This panel closes the left front quarter, as seen from in front, of a tracked robot's deck and carries a 12 kg screw feeder; 12 a year. Distances are out from the centre line, then forward of mid-length: the frame below takes M5 screws at (200, 315 and 430; 980), (315 and 430; 20) and (510; 600), the feeder's four M5 screws stand at (272 and 472; 778 and 950), and its lines pass a 32 mm grommet at (345; 670). The arm's base, 484 mm across at (0; 510), has feet narrowing from 230 to 124 mm that reach 308 mm, one forward and one 30° behind square, and behind it a 278 mm wide cable box whose plugs need an opening to the rear edge; the next panel starts at 9 forward, the flared end runs from (563; 880) to (535; 1110), and the skirt's top lies 592 out, 28 mm below the deck.

The frame carries the panel at six screws, so 2 mm DC01 sheet is enough for a cover with a 12 kg feeder on it. It is laser-cut and bent once.

That bend turns the outer edge down at 45° over 26 mm. The edge ends 0.6 mm above the skirt's 2 mm thick edge and doesn't lap over it, so water runs off over the skirt but some can creep in behind it, onto the side rail and the track. The fold also stiffens the long free side. Toward the front the shoulder stops, and the flat sheet follows the flared end with a 6 mm corner radius.

Round the arm I cut a 496 mm circle, which leaves 6 mm all round the base, and widen it for the feet. The opening for the cable box is 149 mm out from the centre line, 10 mm clear of the box, and runs out through the rear edge, so the panel can be lifted off past the plugs. The feeder comes off first, because its 244 mm square box stands 12 mm above the deck and hides the frame screws at (315 and 430; 980).

Frame screws get 6.6 mm holes to take up welding errors. The feeder's holes are 6.4 mm for clinch nuts, so it is screwed down from above.

The model, in FreeCAD:

```python
"""Left front deck, as seen from in front of the robot. Out from the centre line is -x, forward of mid-length is -y, and z counts from the ground, with the deck's top at 680."""

import math
import FreeCAD as App
import Part
from FreeCAD import Vector

CLINCH = {4: (5.4, 7.9, 2), 5: (6.4, 8.7, 2), 6: (8.7, 11, 4)}  # self-clinching nuts: hole, body, height


def grid(us, vs):
    return [(u, v) for u in us for v in vs]


def both(size):
    return -size, size


def prism(points, direction):
    """Extrudes a closed polygon."""
    return Part.Face(Part.makePolygon(points + points[:1])).extrude(direction)


ARM_Y, ARM_Z = -510, 678  # the middle of the arm's base along the robot, and the height of the sheet's underside
FOOT_ANGLES = (-90, 30, 150)
BOX_X = 135
BOX_REAR = 450

DECK, SKIN, HALF_LENGTH = 680, 2, 1110
CORNER_X = 535
BEAM_YS = (-980, -20, 225, 305, 630, 980)
BEAM_SCREWS = (200, 315, 430)
OUTRIGGER_Y = -600
RAIL_X = 560
HULL_GLAND = (-670, 560)
GLAND_HOLE = 32
SKIRT_X = RAIL_X + 32
SHOULDER_DROP = 26
SKIRT_TOP_Y = 872


def deck_screws(beams, xs):
    return grid(xs, [BEAM_YS[k] for k in beams])


FRONT_DECK_SCREWS = deck_screws([0], BEAM_SCREWS) + deck_screws([1], BEAM_SCREWS[1:]) + [(BEAM_SCREWS[-1] + 80, OUTRIGGER_Y)]
BAY_SEAM = BEAM_YS[1] + 10
FEEDER_BOX_AT = (-372, -878)
FEEDER_FEET = grid(both(100), (-72, 100))
DECK_GLAND = (-345, HULL_GLAND[0])
FEEDER_SPOTS = [(FEEDER_BOX_AT[0] + x, FEEDER_BOX_AT[1] + y) for x, y in FEEDER_FEET]
SHOULDER_X0 = SKIRT_X - SHOULDER_DROP


def deck_half(side, end, seam):
    """One quarter of the deck with its sloping shoulder, from the carrier's end to the seam."""
    way, edge = math.copysign(1, end), SHOULDER_X0 - 6
    low, high = sorted((way * SKIRT_TOP_Y, seam))
    slant = SKIN / math.sqrt(2)
    inner_x = SHOULDER_X0 - SKIN * math.tan(math.radians(22.5))
    section = [
        (2, DECK),
        (SHOULDER_X0, DECK),
        (SKIRT_X, DECK - SHOULDER_DROP),
        (SKIRT_X - slant, DECK - SHOULDER_DROP - slant),
        (inner_x, ARM_Z),
        (2, ARM_Z),
    ]
    sheet = prism([Vector(side * x, low, z) for x, z in section], Vector(0, high - low, 0))
    for x, z, radius in ((SHOULDER_X0, DECK, 2 * SKIN), (inner_x, ARM_Z, SKIN)):
        middle = Vector(side * x, (low + high) / 2, z)
        bend = [e for e in sheet.Edges if e.CenterOfMass.distanceToPoint(middle) < 0.01]
        sheet = sheet.makeFillet(radius, bend)

    plan = [
        (2, way * SKIRT_TOP_Y),
        (edge, way * SKIRT_TOP_Y),
        (edge + 3, way * (SKIRT_TOP_Y + 8)),
        (CORNER_X, end),
        (2, end),
    ]
    plate = prism([Vector(side * x, y, ARM_Z) for x, y in plan], Vector(0, 0, SKIN))
    middle = Vector(side * CORNER_X, end, ARM_Z + SKIN / 2)
    corner = [e for e in plate.Edges if e.CenterOfMass.distanceToPoint(middle) < 0.01]
    plate = plate.makeFillet(6, corner)
    return sheet.fuse(plate).removeSplitter()


def drill(points, d):
    return [Part.makeCylinder(d / 2, SKIN + 2, Vector(x, y, ARM_Z - 1)) for x, y in points]


def foot_opening(angle):
    corners = [(170, -122), (314, -66), (314, 66), (170, 122)]
    foot = prism([Vector(x, y, ARM_Z - 1) for x, y in corners], Vector(0, 0, SKIN + 2))
    tips = [e for e in foot.Edges
            if abs(e.CenterOfMass.x - 314) < 0.01 and abs(e.Length - SKIN - 2) < 0.01]
    foot = foot.makeFillet(40, tips)
    foot.rotate(Vector(0, 0, 0), Vector(0, 0, 1), angle)
    foot.translate(Vector(0, ARM_Y, 0))
    return foot


def make_left_front_deck():
    deck = deck_half(-1, -HALF_LENGTH, BAY_SEAM - 1)
    cuts = drill([(0, ARM_Y)], 496)
    cuts += [foot_opening(angle) for angle in FOOT_ANGLES]
    cuts.append(Part.makeBox(2 * (BOX_X + 14), BOX_REAR - 20, SKIN + 2,
                             Vector(-BOX_X - 14, ARM_Y + 150, ARM_Z - 1)))
    cuts += drill([(-x, y) for x, y in FRONT_DECK_SCREWS], 6.6)
    cuts += drill(FEEDER_SPOTS, CLINCH[5][0])
    cuts += drill([DECK_GLAND], GLAND_HOLE)
    for tool in cuts:
        deck = deck.cut(tool)
    return deck.removeSplitter()


result = make_left_front_deck()
Part.show(result)
```
